A panelboard's front swings on a continuous hinge for wiring. The part wanted here joins that hinge to the wall box and fills the front's right-hand margin.

- Datum: the hinge pin's axis at mid-height, level with the front's face. x runs away from the swinging trim.
- Hinge: 902 mm long, knuckles 7 mm across. Its steel leaf reaches x = 19 and lies 2 mm behind the face.
- Box: a lip from x = 23.5 to 42.5, with 1/4-20 nuts at x = 31.5 and y = -356, 0 and 356.
- The trim beside it is 968 mm high, with its edge at x = -0.7. Both should look like one flush plate.
- Load: trim and door, about 9.5 kg, with their mass centre some 220 mm from the pin when swung out.
- Indoor; 4,000 a year.

Hinge leaf and box lip lie side by side, so a flat plate can reach both without a bend. It runs from x = 0.7 to 44 mm, which covers the lip and leaves a 1.4 mm seam to the trim. At 2 mm thick and 968 mm high it lies flush with the trim, with the leaf spot welded to its back.

Mild steel welds easily to the hinge. The outline is cut on a laser, since 4,000 a year doesn't call for a die nearly a metre long. It is painted after welding.

The knuckles stand through the seam. A notch 905 mm long, cut back to x = 4.5, gives them 1 mm at the side and over 1.5 mm at each end.

The three screw holes are 7.5 mm, 0.6 mm clear all round a 1/4-20 screw, so the front can be squared up on the box. With the front swung out, the hinge pulls at the top screw's height with about 93 x 220 / 712 = 29 N. It acts 31.5 mm to one side of the screw, so leverage multiplies it several times, which a 1/4-20 screw still takes.

The part in build123d (millimetres):

```python
"""Fixed strip. Origin: middle of the seam, on the face."""

from build123d import *

TRIM_W, TRIM_H, TRIM_T = 511, 968, 2
SEAM_X, SEAM = 211.5, 1.4
NOTCH_W, NOTCH_L = 9, 905
STRIP_SCREWS = [(243, y) for y in (-356, 0, 356)]
BOX_D = 146
LIP_HOLE = 7.5


def oblong(x0, x1, y0, y1, r=0):
    with BuildSketch() as sketch:
        with Locations(((x0 + x1) / 2, (y0 + y1) / 2)):
            RectangleRounded(abs(x1 - x0), abs(y1 - y0), r) if r else Rectangle(abs(x1 - x0), abs(y1 - y0))
    return sketch.sketch


def discs(d, places):
    with BuildSketch() as sketch:
        with Locations(*places):
            Circle(d / 2)
    return sketch.sketch


def along_z(sketch, z0, z1, mode=Mode.ADD):
    extrude(Plane.XY.offset(z0) * sketch, z1 - z0, dir=(0, 0, 1), mode=mode)


def pierce(sketch):
    along_z(sketch, -2 * BOX_D, 2 * BOX_D, Mode.SUBTRACT)


def hinge_notch(x):
    return oblong(x - NOTCH_W / 2, x + NOTCH_W / 2, -NOTCH_L / 2, NOTCH_L / 2)


with BuildPart() as strip:
    along_z(oblong(SEAM / 2, TRIM_W / 2 - SEAM_X, -TRIM_H / 2, TRIM_H / 2), -TRIM_T, 0)
    pierce(hinge_notch(0))
    pierce(discs(LIP_HOLE, [(x - SEAM_X, y) for x, y in STRIP_SCREWS]))

result = strip.part
```
